When the filters of a fume extractor are taken out, the fan's inlet lies open below. This part keeps hands from the wheel, which may still be running down.

- It lies on a level deck with a round opening of 306 mm, over the fan's axis. The deck has six M6 threads on a 326 mm circle.
- Below the deck's top face, the wheel's smooth turning throat is exposed from 73 mm and its blades begin at 89 mm.
- Reach distances are to follow ISO 13857.
- A foam ring, 260 mm inside and 296 mm outside, is glued to the part's underside and pressed against the fan's inlet. It needs a firm, flat seat.
- Up to 1,270 m³/h passes, and the fan has little pressure to spare.
- The part must come off with hand tools for service.
- 400 a year, in filtered air.

Slot width settles both safety and air flow. Slots 10 mm wide call for 80 mm to a moving part. The blades, at 89 mm, meet that. The wheel's smooth throat, at 73 mm, misses it by 7 mm. The guard's slots are therefore 8 mm wide, which call for only 20 mm and cost 3% of the open area. Throat and blades both lie well beyond that, so the guard meets ISO 13857.

The guard is a flat disc of 1.5 mm DC01, 348 mm across, laser cut and powder coated. It laps the deck's opening by 21 mm and has six 6.6 mm holes for the screws.

Its 84 slots stand in 23 rows with 3 mm webs between them. A bar down the middle and one on each side break the rows up, so that no slot is longer than 65 mm and the thin webs stay short. The open area is 345 cm², and the air passes at 0.353 / 0.0345 = 10.2 m/s.

Outside the slots the disc is plain, which gives the foam ring a seat over at least 17 of its 18 mm width.

CAD program (FreeCAD, mm):

```python
"""Inlet guard."""

import FreeCAD as App
import Part
from FreeCAD import Vector
from math import cos, radians, sin, sqrt

SHEET = 1.5
CLEAR = {4: 4.5, 5: 5.5, 6: 6.6, 8: 9, 10: 11}
EYE_D = 184
CONE_GAP = 2.5
CONE_R = 40
CONE_RIM_D = 348
CONE_CIRCLE = 326
CONE_SCREWS = 6
CONE_THROAT = EYE_D / 2 - CONE_GAP - SHEET
CONE_MOUTH = CONE_THROAT + CONE_R
GUARD_SLOT, GUARD_WEB = (58, 8), 3  # wider slots would need 80 to the wheel's throat, which lies at 73


def ring_of(diameter, count, start=0):
    return [(diameter / 2 * cos(radians(start + 360 * k / count)), diameter / 2 * sin(radians(start + 360 * k / count))) for k in range(count)]


def drill(shape, points, d, depth=4):
    """Holes through the sheet at these points."""
    return shape.cut([Part.makeCylinder(d / 2, 2 * depth, Vector(x, y, -depth)) for x, y in points])


def slot(x, y, length, width):
    """A cutter for a round-ended slot along x, centred at x, y."""
    r, z = width / 2, -1
    left, right = x - length / 2 + r, x + length / 2 - r
    wire = Part.Wire([
        Part.LineSegment(Vector(left, y - r, z), Vector(right, y - r, z)).toShape(),
        Part.Arc(Vector(right, y - r, z), Vector(right + r, y, z), Vector(right, y + r, z)).toShape(),
        Part.LineSegment(Vector(right, y + r, z), Vector(left, y + r, z)).toShape(),
        Part.Arc(Vector(left, y + r, z), Vector(left - r, y, z), Vector(left, y - r, z)).toShape(),
    ])
    return Part.Face(wire).extrude(Vector(0, 0, SHEET + 2))


(longest, width), pitch = GUARD_SLOT, GUARD_SLOT[1] + GUARD_WEB
rows = int(CONE_MOUTH / pitch)
slots = []
for y in [k * pitch for k in range(-rows, rows + 1)]:
    reach = round(sqrt(CONE_MOUTH**2 - y**2))
    for start in (GUARD_WEB / 2, 1.5 * GUARD_WEB + longest):
        length = min(longest if start < longest else reach, int(reach - start))
        if length > 2 * width:
            for x in (start + length / 2, -start - length / 2):
                slots.append(slot(x, y, length, width))

part = Part.makeCylinder(CONE_RIM_D / 2, SHEET).cut(slots)
part = drill(part, ring_of(CONE_CIRCLE, CONE_SCREWS), CLEAR[6])

result = part
Part.show(result)
```
